Cables pass through the hollow swing axis of a robot inside a steel sleeve, and would chafe on its ends. Design the mouthpiece that goes into each end.

- The sleeve's bore is 88 mm. Counted inward from its end face, a groove of 89.4 mm diameter runs from 19.8 to 24 mm.
- At the narrower end the sleeve measures 97.7 mm outside, and nothing may stand out past that.
- A bundle 26 mm thick runs through, twisting half a turn each way and leaning on the edge.
- It must go in by hand tools from the open end, after the sleeve is fitted, and stay in from −25 to 45 °C, hanging downward at one end.
- Grease and dust are present.
- Yearly need: 1,200.

Acetal slides well on cable jackets and shrugs off grease. It is turned from tube, which at this number needs no mould.

The body is 88.1 mm, a press of 0.1 in the bore. That alone would not last: acetal shrinks about 0.0001 per kelvin more than steel, so the press is gone after some 12 K of cooling. A bead of 88.8 mm, 20 mm behind the flange, therefore snaps into the sleeve's groove. At −25 °C it has drawn in by about 0.4 mm and still stands 0.4 mm over the bore on diameter.

To let the bead pass, the last 10 mm are thinned to a lip of 1.25 to 1.6 mm, with a tapered nose. The bead squeezes it by 0.4 on a radius of 44 mm, under 1 %.

A 96 mm flange stops it at the end face. The throat is 78 mm and opens in two cones to 90 mm, so the bundle meets no sharp edge.

The part in FreeCAD (millimetres):

```python
"""Sleeve guard."""

import FreeCAD as App
import Part
from FreeCAD import Vector

BEAD_AT, LIP_END = 20, 24  # behind the end of the sleeve: a guard's snap bead, and the tip of its thin lip
SLEEVE_GUARD = [(43.6, -LIP_END), (44.4, -BEAD_AT - 1), (44.4, -BEAD_AT), (44.05, -BEAD_AT), (44.05, 0), (48, 0), (48, 5), (47, 6)], [(42.8, -LIP_END), (42.8, -14), (39, -8), (39, -2), (41, 3), (45, 6)]  # a bell mouth at each end of the sleeve

corners = SLEEVE_GUARD[0] + SLEEVE_GUARD[1][::-1]
outline = Part.makePolygon([Vector(u, 0, v) for u, v in corners + corners[:1]])
body = Part.Face(outline).revolve(Vector(0, 0, 0), Vector(0, 0, 1), 360)

result = body
Part.show(result)
```
